A cleaning robot carries its battery flat on the chassis plate, held down by two straps over the top. The tray beneath keeps the pack from shifting sideways. Measure from the middle of the pack.

- Pack: 140 mm fore and aft, 300 across, 106 high, 6 kg, edges rounded by 5.
- Chassis: flat steel with M5 nuts at 84 mm ahead and behind, 62 to each side. The straps' feet are screwed to the same nuts, on top of the tray.
- The straps' legs already hold the pack fore and aft.
- A cable tie loops over the chassis plate 22 mm ahead of the middle and 20 to the left.
- The robot may be laid on its side for service, so the pack's full 60 N can bear sideways.
- The pack must lift straight out once the straps are off.
- 2,000 a year.

Only the sides need walls, so the tray is a shallow U: 1.5 mm S235, laser-cut, with two folds and powder coat.

The walls are 301 mm apart inside, which leaves 0.5 mm at each side of the pack. They stand 22 mm above the floor. With the robot on its side, 60 N at the wall's upper edge gives 60 × 22 = 1,320 N mm on 140 × 1.5²/6 = 52 mm³, or 25 MPa. The ends stay open, because the straps' legs stand there.

Four tongues, 26 mm wide, run out under the straps' feet. Their 5.5 mm holes share the straps' screws, so the tray needs no fasteners of its own. A window of 84 × 220 mm in the floor leaves room for the cable tie and takes out about 0.2 kg. The pack rests on the rim that remains.

CAD program (CadQuery, mm):

```python
"""Battery tray, where it stands in the robot: the nose is toward -x, the left toward -y.
The pack's middle is at x = -58, y = 0; z = 0 is the floor under the robot, and the chassis plate's upper face is at z = 222.5."""

import cadquery as cq

WALL = 3
SLOT_FLOOR_Z = 226
GLIDE = (20, 0.5)
THIN_T = 1.5
CHASSIS_Z = SLOT_FLOOR_Z - WALL - GLIDE[1]
BATTERY_X = (-128, 12)
BATTERY_HALF = 150
STRAP_Y = 62
STRAP_FOOT = 14
SIDES = (-1, 1)

STRAP_HOLES = [(x, side * STRAP_Y) for x in (BATTERY_X[0] - STRAP_FOOT, BATTERY_X[1] + STRAP_FOOT) for side in SIDES]

BATTERY_Z = CHASSIS_Z + THIN_T

half = BATTERY_HALF + 0.5 + THIN_T
length = BATTERY_X[1] - BATTERY_X[0]
middle = sum(BATTERY_X) / 2

# Sheet folded up at both sides, with an inner radius of one thickness
inside = (
    cq.Workplane("XY", origin=(middle, 0, BATTERY_Z))
    .box(length, 2 * (half - THIN_T), 22, centered=(True, True, False))
    .faces("<Z").edges("|X").fillet(THIN_T)
)
tray = (
    cq.Workplane("XY", origin=(middle, 0, CHASSIS_Z))
    .box(length, 2 * half, 22 + THIN_T, centered=(True, True, False))
    .faces("<Z").edges("|X").fillet(2 * THIN_T)
    .cut(inside)
)

# Feet for the straps
feet = (
    cq.Workplane("XY", origin=(middle, 0, CHASSIS_Z))
    .pushPoints([(0, side * STRAP_Y) for side in SIDES])
    .rect(length + 2 * STRAP_FOOT + 18, 26)
    .extrude(THIN_T)
    .edges("|Z").fillet(4)
)
strap_holes = (
    cq.Workplane("XY", origin=(0, 0, CHASSIS_Z))
    .pushPoints(STRAP_HOLES)
    .circle(5.5 / 2)
    .extrude(THIN_T)
)

# Opening with round corners in the floor
window = (
    cq.Workplane("XY", origin=(middle, 0, CHASSIS_Z))
    .rect(length - 2 * 28, 2 * (BATTERY_HALF - 40))
    .extrude(THIN_T)
    .edges("|Z").fillet(12)
)

result = tray.union(feet).cut(strap_holes).cut(window)
```
